One seal must close the control box of a pool robot at 3 m depth while letting through a key press, the light of three LEDs and two charging pins. From the robot's centre and the pool floor: the circuit board's top is at z 149, in a box whose 72 x 32 mm rim, centred at x −2, carries a 1.2 mm wide bead up to z 151.9; the deck clamps down to z 153.8. On the board stand a switch at (3.5, 0), with its button about 1.7 mm up, LEDs at x −13, −20 and −27, a diode at x 29, solder points at x −1.2, and 2.4 mm pins with 4 mm collars at (21.5, ±4.5). Yearly need: 50,000.

Clear silicone seals, flexes and passes light, so gasket, key membrane and light window become one pressed piece.

The rim is a 2.5 mm sheet. Bead and deck leave 1.9 mm, which squeezes it by 24%. Creep will take some of that, so it needs a long leak test.

Inside the rim the mat continues 2.3 mm down to the board. Water pressure then goes straight into the board instead of stretching a free sheet. Pockets on the underside clear the LEDs, diode, solder points and pin collars.

Over the switch, an 11 mm pocket leaves a 1 mm membrane with a 4 mm plunger that ends 1.7 mm above the board. At 3 m the water puts 0.029 x 95 mm² = 2.8 N on that membrane. Part of it reaches the switch, so a false press at depth has to be tested.

The pin holes are 2.0 mm for 2.4 mm pins, and so grip them tightly.

The model, in CadQuery:

```python
"""Key mat. Gasket, key membrane and pin seal in one. It lies solid on the key board, which takes the water's pressure"""

import math
import cadquery as cq


def pairs(*places):
    return [(x, side * y) for x, y in places for side in (1, -1)]


KEY_BOX_X = -2
KEY_BOX = (72, 32)
KEY_BOARD_Z = 147.4
BOARD_T = 1.6
MAT_T = 2.5
MAT_Z = 151.3
SWITCH_X = 3.5
PLUNGER_D = 4
LED_X, LED_PITCH, SURGE_X = -13, 7, 29  # on the key board
PORT_X = 21.5
CHARGE_PINS, CHARGE_PIN_D = pairs((PORT_X, 4.5)), 2.4
KEY_PLUG_X = -1.2


def pins(places, d, tip, root, draft):
    """Upright bosses or holes, d across at the level of their tip and growing by the draft toward their root."""
    wide = d / 2 + abs(root - tip) * math.tan(math.radians(draft))
    cone = cq.Solid.makeCone(d / 2, wide, abs(root - tip), cq.Vector(0, 0, 0), cq.Vector(0, 0, root - tip))
    return cq.Workplane("XY", origin=(0, 0, tip)).pushPoints(places).eachpoint(lambda loc: cone.moved(loc))


def rib(length, thick, tip, root, at, draft):
    """An upright rib or block along X, of that size at its tip and growing by the draft toward its root."""
    grow = 2 * abs(root - tip) * math.tan(math.radians(draft))
    return (
        cq.Workplane("XY", origin=(*at, root))
        .rect(length + grow, thick + grow)
        .workplane(offset=tip - root)
        .rect(length, thick)
        .loft(ruled=True)
    )


def key_box_plan(grow):
    return cq.Sketch().rect(KEY_BOX[0] + 2 * grow, KEY_BOX[1] + 2 * grow).vertices().fillet(6 + grow)


sheet, pad, board_top = key_box_plan(0), key_box_plan(-2.4), KEY_BOARD_Z + BOARD_T
membrane, switch = MAT_Z + MAT_T - 1, [(SWITCH_X, 0)]
plan = cq.Workplane("XY", origin=(KEY_BOX_X, 0, MAT_Z))

mat = (
    plan.placeSketch(sheet)
    .extrude(MAT_T)
    .union(plan.placeSketch(pad).extrude(board_top - MAT_Z, taper=3))
    .cut(rib(2 * LED_PITCH + 4, 8, board_top + 1.3, board_top, (LED_X - LED_PITCH, -1.8), 3))
    .cut(rib(3.4, 7.6, board_top + 2.7, board_top, (SURGE_X, 0), 3))
    .cut(rib(3, 13, board_top + 2.2, board_top, (KEY_PLUG_X, 0), 3))
    .cut(pins(switch, 11, membrane, board_top, 3))
    .cut(pins(CHARGE_PINS, 4.6, board_top + 1.2, board_top, 3))
    .cut(
        cq.Workplane("XY", origin=(0, 0, board_top))
        .pushPoints(CHARGE_PINS)
        .circle((CHARGE_PIN_D - 0.4) / 2)
        .extrude(155 - board_top)
    )
    .union(pins(switch, PLUNGER_D, board_top + 1.7, membrane, 3))
)

result = mat
```
